Each wheel drive of a 590 kg robot hangs on an arm that swings 22° up and 4.5° down, on two parallel pivots 210 mm apart. At the hull it turns on a fixed 25 mm pin between brackets 192 mm apart, on two bronze bushes 32 mm outside and 30 mm long, each behind a 4 mm wiper; at the drive it holds a second 25 mm pin, keyed by a 4 mm dowel 18 mm from its axis, on which a 188.5 mm long sleeve turns, with parts up to 50 mm from the axis. Every sliding end has a 1.5 mm thrust washer. At full bump the offset wheel twists the arm about its length with 1.5 kN m, in mud and grit; 160 are made a year.

The twist decides the shape. The arm works best as a wide frame: a 188.5 mm boss at the hull, two legs, and a fork whose 20 mm ears have their middles 212 mm apart. The twist then becomes 1.5 kN m / 0.212 m = 7.1 kN up on one leg and down on the other.

The arm is 50 mm high. The legs are narrowest, about 23 mm, some 40 mm from the hull pivot. Ignoring the cross bar, the moment there is 7.1 kN × 170 mm = 1.2 kN m, or 125 MPa. 7075-T6 carries that with room for fatigue, and a window between the legs saves weight.

The fork is 60 mm deep from the pin, which clears the drive's parts by 10 mm. Only the drive's plate, which runs 2 mm from the outer ear, meets the corner's 10 mm radius, and there it has 6 mm. Its ears are 192 mm apart, for sleeve, washers and 0.25 mm of play at each end.

The boss has a 34 mm deep seat at each end for bush and wiper, and a grease nipple between. The arm is milled from plate, with no forging die to pay for.

The part in CadQuery (millimetres):

```python
"""Swing arm."""

import cadquery as cq

ARM_L = 210
ARM_H = 50
ARM_FORK = 60
ARM_WAIST, ARM_WINDOW = (40, 125), [(68, 27, 12), (90, 120, 12)]  # where it widens; half of its window
BRACKET_T = 20
BRACKET_X = (110, 322)
PIVOT_D = 25
PIVOT_KEY_R = 18
BUSH_OD, BUSH_L, WIPER_L, THRUST_WASHER = 32, 30, 4, (26, 44, 1.5)  # at each end of a pivot
SLEEVE_BORE = 28
SLEEVE_PLAY = 0.25  # at each end
SLEEVE_FROM, SLEEVE_TO = BRACKET_X[0] + BRACKET_T + THRUST_WASHER[2] + SLEEVE_PLAY, BRACKET_X[1] - THRUST_WASHER[2] - SLEEVE_PLAY
PIVOT_X, BOSS_HALF, BUSH_SEAT = (SLEEVE_FROM + SLEEVE_TO) / 2, (SLEEVE_TO - SLEEVE_FROM) / 2, BUSH_L + WIPER_L
LEAD_IN = 0.5


def flipped(points):
    return [(-p[0], *p[1:]) for p in reversed(points)]


def plate(points):
    """A plate of the arm's height through (x, y, corner radius)."""
    body = cq.Workplane("XY", origin=(0, 0, -ARM_H / 2)).polyline([p[:2] for p in points]).close().extrude(ARM_H)
    for radius in sorted({p[2] for p in points}):
        upright = body.edges("|Z")
        corners = [upright.edges(cq.selectors.NearestToPointSelector((p[0], p[1], 0))).val() for p in points if p[2] == radius]
        body = body.newObject(corners).fillet(radius)
    return body


EAR_IN = BRACKET_X[1] - PIVOT_X
EAR_OUT = EAR_IN + BRACKET_T


def make_swing_arm():
    """x is the axis of its pivot on the hull; its fork takes the drive's sleeve."""
    r, end = ARM_H / 2, ARM_L + ARM_H / 2
    half = [(BOSS_HALF, -r, 2), (BOSS_HALF, ARM_WAIST[0], 20), (EAR_OUT, ARM_WAIST[1], 20), (EAR_OUT, end, 3), (EAR_IN, end, 3), (EAR_IN, ARM_L - ARM_FORK, 10)]
    seat = [
        (BOSS_HALF, BUSH_OD / 2 + LEAD_IN),
        (BOSS_HALF - LEAD_IN, BUSH_OD / 2),
        (BOSS_HALF - BUSH_SEAT, BUSH_OD / 2),
        (BOSS_HALF - BUSH_SEAT, SLEEVE_BORE / 2),
    ]
    bore = (
        cq.Workplane("XY")
        .polyline([(BOSS_HALF, 0), *seat, *flipped(seat), (-BOSS_HALF, 0)])
        .close()
        .revolve(360, (0, 0, 0), (1, 0, 0))
    )
    ears = cq.Workplane("YZ", origin=(-EAR_OUT, 0, 0))
    pivot = ears.moveTo(ARM_L, 0).circle(PIVOT_D / 2).extrude(2 * EAR_OUT)
    key = ears.moveTo(ARM_L - PIVOT_KEY_R, 0).circle(4 / 2).extrude(2 * EAR_OUT)  # reamed; the dowel goes into the outer ear
    nipple = cq.Workplane("XY", origin=(0, 0, -r)).circle(6 / 2).extrude(r)  # grease nipple
    return (
        plate(half + flipped(half))
        .cut(plate(ARM_WINDOW + flipped(ARM_WINDOW)))
        .cut(bore)
        .cut(pivot)
        .cut(key)
        .cut(nipple)
    )


result = make_swing_arm()
```
